Three of these uprights carry the shelves of a test tube rack, and users reset the shelf heights by hand. Heights count from the top of the rack's base.

- Base: 8 mm thick, M6 tapped through.
- Shelves: 6.35 mm thick, with 10.3 mm holes that slide over the post.
- Each shelf is held by C-shaped snap clips, one level below it and one above. Clips are 1.6 mm thick, with a 7.2 mm bore, a 6.5 mm mouth and a keel 1.3 mm deep underneath that holds down the shelf.
- Undersides of shelves needed near 23, 52 and 90 mm.
- The lid hangs 148 mm up.
- Load: the rack with full tubes, about 10 N, lifted by its upper shelf.
- Splashed with alcohols, acetonitrile and hexane.
- 1,500 a year.

The clips decide this part. A shelf, a clip and a keel stack to 6.35 + 1.6 + 1.3 = 9.25 mm, so I space the grooves 9.5 mm apart and any neighbouring pair traps a shelf with 0.25 mm to spare. Eleven grooves start at 12 mm. The second, fifth and ninth put shelf undersides at 23.1, 51.6 and 89.6 mm.

Each groove is 1.85 mm wide, for a 1.6 mm clip. Its root is 7.5 mm, slightly over the clip's bore, so the arms stay sprung on it.

The post is PP for the solvents, turned to 10 mm, which slides in the 10.3 mm holes. At 115 mm long and necked eleven times it would bend away from the tool, so a 2.5 mm centre hole in the stud lets the tailstock hold it while the grooves are cut. The M6 stud is 7.5 mm long and stays inside the 8 mm base.

The part in OpenSCAD (millimetres):

```openscad
// Post.

$fn = 96;

STUD_D = 6;
POST_STUD_L = 7.5;
// thread reliefs and broken edges
RELIEF_W = 1.5;
RELIEF_DEPTH = 0.7;
EDGE = 0.5;
POST_D = 10;
POST_L = 115;
SLOTS = 11;
SLOT_FIRST = 12;
SLOT_PITCH = 9.5;
SLOT_W = 1.85;
SLOT_D = 7.5;
CENTRE_D = 2.5;  // the lathe centre's hole in the stud
CENTRE_DEPTH = CENTRE_D / 2 / tan(30);

// The outline of an M6 stud under a shoulder at z = 0, from its end upward,
// as (diameter, z) points.
function stud(length) =
    let (root = STUD_D - 2 * RELIEF_DEPTH)
    [
        [root, -length],
        [STUD_D, RELIEF_DEPTH - length],
        [STUD_D, -RELIEF_W],
        [root, -RELIEF_W],
        [root, 0]
    ];

// The lower flank of a post's groove, above the base.
function slot_z(k) = SLOT_FIRST + k * SLOT_PITCH;

// Half a lengthwise section, from (diameter, z) points.
module half_section(profile) {
    polygon([for (p = profile) [p[0] / 2, p[1]]]);
}

module post() {
    rotate_extrude()
        difference() {
            half_section(concat(
                [[0, CENTRE_DEPTH - POST_STUD_L], [CENTRE_D, -POST_STUD_L]],
                stud(POST_STUD_L),
                [[POST_D, 0], [POST_D, POST_L - EDGE], [POST_D - 2 * EDGE, POST_L], [0, POST_L]]
            ));
            for (k = [0 : SLOTS - 1])
                translate([SLOT_D / 2, slot_z(k)])
                    square([POST_D - SLOT_D / 2, SLOT_W]);
        }
}

post();
```
